- Needed: 100 a year, for a small tracked robot with a swinging boom.
- Datum: slew axis at the deck's top; x forward.
- It closes a welded steel hull between walls 368 apart, x −579 to 170.
- It carries a slewing ring: inner ring 290 outside, twelve M8 on a 256 circle, overturning moment 1 kN m.
- The slew drive hangs below: pinion axis at x −207 with a 52 mm shaft seal, M8 screws at (−253, ±66) and (−217, ±144), 8 mm dowels at (−227, ±105). Gear centres must stay true.
- A 40 kg battery, 240 × 290, stands centred at x −450. Two M8 rods at y ±168 hold it, 9 kN each.
- Cabinet: M8 at x −531 and −320, y ±170. Gear case: M5 at x −256, −159, 160, y ±177. Switches: M12 × 1 at (−145, ±145).
- Cables pass down just ahead of the battery.

The ring and the battery are held by threads in this plate, so the threads set its thickness. In 8 mm an M8 has six turns, and in the 7 mm left under the ring's seat more than five. The ring's moment puts 4 × 1,000 / (12 × 0.256) = 1.3 kN on a screw, and a battery rod's 9 kN is the larger load.

The plate is S355, cut by laser and welded into the hull. Welding pulls it, so the ring's seat, 290.06 mm wide and 1 mm deep, is milled afterwards. The pinion's bore and the dowel holes follow in the same set-up, which keeps the gear centres true.

A 210 mm bore leaves a seat 40 mm wide for the inner ring. A window of 200 × 250 under the battery saves 3 kg and leaves it 20 mm to stand on all round. A slot of 30 × 250 in front of the battery passes the cables.

The model, in build123d:

```python
"""Deck. Its underside is z = 0, so the brief's datum, at its top, lies at z = 8."""

import math
from functools import cache
from build123d import *

SIDES = (-1, 1)  # right, left
CLEAR = {3: 3.4, 4: 4.5, 5: 5.5, 6: 6.6, 8: 9, 10: 11, 12: 13.5}
DOWEL_D = 8
HULL_Y = 188
HULL_T = 4
REAR_X = -579
HULL_IN = HULL_Y - HULL_T
DECK_T = 8
STEP_X = 170
STRIP_Y = 177
STRIP_SCREW_X = (-256, -159, 160)
DECK_WINDOW, DECK_BORE, DECK_SLOT = (-450, 200, 250), 210, (-301, 30, 250)
PINION_SEAL = (40, 52, 7)
RING_RACE = 290
RING_IN_PCD = 256
RING_IN_SCREWS = 12
REGISTER, REGISTER_PLAY = 1, 0.06  # the ring's seats in deck and turntable are milled after welding, and centre it
MODULE = 3
RING_TEETH = 120
PINION_TEETH = 18
PINION_X = -MODULE * (RING_TEETH + PINION_TEETH) / 2
SPACER_SCREWS = [(x, s * y) for x, y in ((-46, 66), (-10, 144)) for s in SIDES]  # from the pinion's axis, outside the turntable
SPACER_DOWELS = [(-20, s * 105) for s in SIDES]
LIMIT_R = 205
LIMIT_ANGLE = 135
WALL_X = -272
SHOE_W = 36
SHOE_HOLE = 48
BATTERY_X = -450
BAR_ROD_Y = 168
ON_BASE = (Align.CENTER, Align.CENTER, Align.MIN)


def polar(r, angle):
    return r * math.cos(math.radians(angle)), r * math.sin(math.radians(angle))


def circle_of(d, count, first=0):
    return [polar(d / 2, first + k * 360 / count) for k in range(count)]


def span(x0, x1, y0, y1, r=0, mode=Mode.ADD):
    """A rectangle between limits in the open sketch."""
    with Locations(((x0 + x1) / 2, (y0 + y1) / 2)):
        RectangleRounded(x1 - x0, y1 - y0, r, mode=mode) if r else Rectangle(x1 - x0, y1 - y0, mode=mode)


def window(x, y, length, width, r=10):
    span(x - length / 2, x + length / 2, y - width / 2, y + width / 2, r, Mode.SUBTRACT)


def holes(points, d):
    with Locations(*points):
        Circle(d / 2, mode=Mode.SUBTRACT)


def rod(places, d, z0, z1, mode=Mode.ADD):
    """A cylinder from z0 to z1 at each place, in the open part."""
    with Locations(*[place * Pos(0, 0, z0) for place in places]):
        Cylinder(d / 2, z1 - z0, align=ON_BASE, mode=mode)


HERE = [Location()]
RING_IN_HOLES = circle_of(RING_IN_PCD, RING_IN_SCREWS, 15)
SPACER_HOLES, DECK_DOWELS = ([(PINION_X + a, b) for a, b in points] for points in (SPACER_SCREWS, SPACER_DOWELS))
STRIP_SCREWS = [(x, s * STRIP_Y) for s in SIDES for x in STRIP_SCREW_X]
SHOE_HOLES = [(x, s * (HULL_Y - SHOE_W / 2)) for x in (REAR_X + SHOE_HOLE, WALL_X - SHOE_HOLE) for s in SIDES]
LIMIT_HOLES = [polar(LIMIT_R, s * LIMIT_ANGLE) for s in SIDES]
DECK_THREADS = [*RING_IN_HOLES, *SHOE_HOLES, *[(BATTERY_X, s * BAR_ROD_Y) for s in SIDES]]


@cache
def make_deck():
    with BuildPart() as deck:
        with BuildSketch():
            span(REAR_X, STEP_X, -HULL_IN, HULL_IN)
            window(DECK_WINDOW[0], 0, *DECK_WINDOW[1:], 40)
            window(DECK_SLOT[0], 0, *DECK_SLOT[1:])
            holes([(0, 0)], DECK_BORE)
            holes([(PINION_X, 0)], PINION_SEAL[1])
            holes(DECK_DOWELS, DOWEL_D)
            holes(STRIP_SCREWS, 5)
            holes(SPACER_HOLES, CLEAR[8])
            holes(DECK_THREADS, 8)
            holes(LIMIT_HOLES, 12)
        extrude(amount=DECK_T)
        rod(HERE, RING_RACE + REGISTER_PLAY, DECK_T - REGISTER, DECK_T, Mode.SUBTRACT)
    return deck.part


result = make_deck()
```
